5,000 of these a year, please: the pinion of a servo's second gear, which turns between two bronze bushes.

Zero is the lower bush's thrust face. That bush has a 2.01 mm bore running down to -2.7. The upper one starts at 5.6 and runs to 8.3, with the same bore. Each has a flange 5 mm across facing the pinion. Nothing may stand out beyond the far end of either bush by more than 0.5 mm.

A driven wheel has to be fixed to the pinion between 0.22 and 2.52; its hole can follow your shape. Above it the pinion drives a wheel of 36 teeth, module 0.4, 20 degrees, at 9.0 mm centres, from 2.84 to 5.34, with a ratio of 4. That wheel takes the shift that the centres leave.

It passes 0.39 N m at stall in either direction and turns at up to 1,170 rpm in grease.

Nine teeth of module 0.4 make a very small pinion. Even with a shift of +0.45 the root is 2.96 mm, and a 2 mm bore would leave less than 0.5 mm of rim under a tooth force of 0.39 / 0.0018 = 217 N. So it stays solid and carries its own journals, ground to 1.98 mm for 0.03 mm of play. They are 2.7 mm long, which uses the bushes' full length.

The material is 16MnCr5, turned, hobbed and case-hardened before grinding.

The teeth run 5.1 mm in one pass. Over the lower 2.3 mm they are turned down to 4.12 mm, and the wheel is pressed on there with a toothed hole. The remaining 2.8 mm meets the next wheel.

The teeth would scrape on the bush flanges, so a collar 2.8 mm across and 0.2 mm high stands at each end, inside the root circle. Over the collars it measures 5.5 mm, which leaves 0.1 mm of end play.

CAD program (CadQuery, mm):

```python
"""Second pinion. It is cut on its own shaft, as a bore would leave no rim. The origin lies where the teeth begin."""

import math
import cadquery as cq

STAGE_3 = dict(module=0.4, teeth=9, shift=0.45, tip_d=4.7, backlash=0.03)
PRESSURE_ANGLE = 20
PINION_2_L = 5.1
THRUST_L = 0.2
THRUST_2_D = 2.8
STUB_2_D = 4.1
STUB_PRESS, STUB_CHAMFER = 0.02, 0.1  # the press keeps a wheel on its shoulder, and the stub's teeth carry the torque
BELL_CROWN = 2.3
PIN_CHAMFER = 0.2
JOURNAL_2_D = 1.98
JOURNAL_2_L = 2.7


def polar(radius, angle):
    return radius * math.cos(angle), radius * math.sin(angle)


def involute(angle):
    return math.tan(angle) - angle


def toothed(module, teeth, shift, tip_d, backlash):
    """An involute outline with a tooth on +x."""
    root_d, thinning = module * (teeth - 2.5 + 2 * shift), backlash / 2
    angle, pitch_r = math.radians(PRESSURE_ANGLE), module * teeth / 2
    base_r, root_r, tip_r = pitch_r * math.cos(angle), root_d / 2, tip_d / 2
    thickness = module * (math.pi / 2 + 2 * shift * math.tan(angle)) - thinning

    def half(r):
        return thickness / (2 * pitch_r) + involute(angle) - involute(math.acos(min(1, base_r / r)))

    flank = [root_r + (tip_r - root_r) * k / 5 for k in range(6)]
    step = 2 * math.pi / teeth
    outline = cq.Workplane("XY")
    for at in (k * step for k in range(teeth)):
        outline = (
            outline.spline([polar(r, at - half(r)) for r in flank])
            .threePointArc(polar(tip_r, at), polar(tip_r, at + half(tip_r)))
            .spline([polar(r, at + half(r)) for r in reversed(flank)])
            .threePointArc(polar(root_r, at + step / 2), polar(root_r, at + step - half(root_r)))
        )
    return outline.close()


def stub_waste(tip_d, stub_d, stub_l):
    """What is turned off a pinion's teeth from z = 0 to stub_l."""
    stub_r = (stub_d + STUB_PRESS) / 2
    return (
        cq.Workplane("XZ")
        .polyline([(stub_r - STUB_CHAMFER, 0), (tip_d, 0), (tip_d, stub_l), (stub_r, stub_l), (stub_r, STUB_CHAMFER)])
        .close()
        .revolve(360, (0, 0), (0, 1))
    )


thrust = cq.Workplane("XY", origin=(0, 0, -THRUST_L)).circle(THRUST_2_D / 2).extrude(PINION_2_L + 2 * THRUST_L)
journal = (
    cq.Workplane("XY", origin=(0, 0, -THRUST_L - JOURNAL_2_L))
    .circle(JOURNAL_2_D / 2)
    .extrude(PINION_2_L + 2 * (THRUST_L + JOURNAL_2_L))
)

result = (
    toothed(**STAGE_3)
    .extrude(PINION_2_L)
    .cut(stub_waste(STAGE_3["tip_d"], STUB_2_D, BELL_CROWN))
    .union(thrust)
    .union(journal)
    .edges("<Z or >Z")
    .chamfer(PIN_CHAMFER)
)
```
